Shield for the front and sides of a laser cutter's upright axis and cutting head.

- Datum: x from the axis's middle, y forward from the back of its mounting plate, z from the floor.
- The mounting plate's edges are at x ±117. Each has M5 threads at y 10, z 960 and 1230.
- Inside, the moving parts reach x ±90 and y 203. A fixed motor reaches z 1437.
- The head works downward through the open bottom. Keep the lower edge between z 900 and 920.
- A lid closes the top. A moving shield passes above it, never lower than z 1473.
- A fixed housing continues backward from y 0, with its outsides at x ±119 and z 1460.
- An operator takes the cover off often, without tools, to reach the optics.
- Sparks and spatter; acceleration up to 20 m/s².
- 200 a year.

Frequent removal by hand settles the fixing: hooked slots on four thumb screws that stay in the plate. Each slot enters from the rear edge, 10 mm below its screw, and then turns upward. In place the cover hangs on the screws. With these eased, it is lifted 10 mm and drawn forward.

The material is 2 mm DC01, laser-cut, folded, welded to its lid and powder-coated. Without the lid it weighs about 6 kg, light enough to lift off.

The sides have their inner faces at x ±117, on the plate's edges, so they line up with the housing behind. The front's inner face lies at y 228, which leaves 25 mm to the moving head. It has a flat 120 wide and slopes back 10 mm to each side, and these shallow folds stiffen the tall panel. The height runs from z 912 to 1460. That hides the motor, stays flush with the housing and leaves 13 mm under the moving shield.

The part in CadQuery (millimetres):

```python
"""Z cover.

Here y runs backward, opposite to the brief's, and the back of the mounting plate lies at y -155.
"""

import math
import cadquery as cq

CLEAR = {3: 3.4, 4: 4.5, 5: 5.5, 6: 6.6, 8: 9, 10: 11}
SKIN = 2
SADDLE_FRONT = -155
Z_HALF = 117
Z_PLATE_T = 20
Z_COVER_SCREWS = (960, 1230)
Z_COVER_FRONT, Z_COVER_Z, Z_COVER_FLAT, Z_COVER_BOW = -385, (912, 1460), 60, 10
HOOK_DROP = 10


def folded(side, radius):
    """The block within one face of the folded sheet, side away from its middle line, with its bends rounded."""
    x, front = Z_HALF + SKIN / 2, Z_COVER_FRONT + SKIN / 2
    turn = math.atan2(Z_COVER_BOW, x - Z_COVER_FLAT)
    flat = Z_COVER_FLAT + side * math.tan(turn / 2)
    shoulder = front + Z_COVER_BOW - side * math.tan(math.pi / 4 - turn / 2)
    half = [(flat, front - side), (x + side, shoulder), (x + side, SADDLE_FRONT)]
    z0, z1 = Z_COVER_Z
    return (
        cq.Workplane("XY", origin=(0, 0, z0))
        .polyline([(-u, v) for u, v in reversed(half)] + half)
        .close()
        .extrude(z1 - z0)
        .edges("|Z and (not >Y)")
        .fillet(radius)
    )


def make_z_cover():
    """Hangs by hooked slots on four thumb screws: with these eased it lifts off, for the head's protective window."""
    y, r = SADDLE_FRONT - Z_PLATE_T / 2, CLEAR[5] / 2
    cover = folded(SKIN / 2, 2 * SKIN).cut(folded(-SKIN / 2, SKIN))
    for z in Z_COVER_SCREWS:
        way = z - HOOK_DROP
        hook = (
            cq.Workplane("YZ", origin=(-Z_HALF - SKIN, 0, 0))
            .polyline([
                (SADDLE_FRONT, way - r),
                (y - r, way - r),
                (y - r, z + r),
                (y + r, z + r),
                (y + r, way + r),
                (SADDLE_FRONT, way + r),
            ])
            .close()
            .extrude(2 * (Z_HALF + SKIN))
            .edges(cq.selectors.NearestToPointSelector((0, y + r, way + r)))
            .fillet(1)
            .edges("|X and <Y and <Z")
            .fillet(2)
            .edges("|X and >Z")
            .fillet(2.5)
        )
        cover = cover.cut(hook)
    return cover


result = make_z_cover()
```
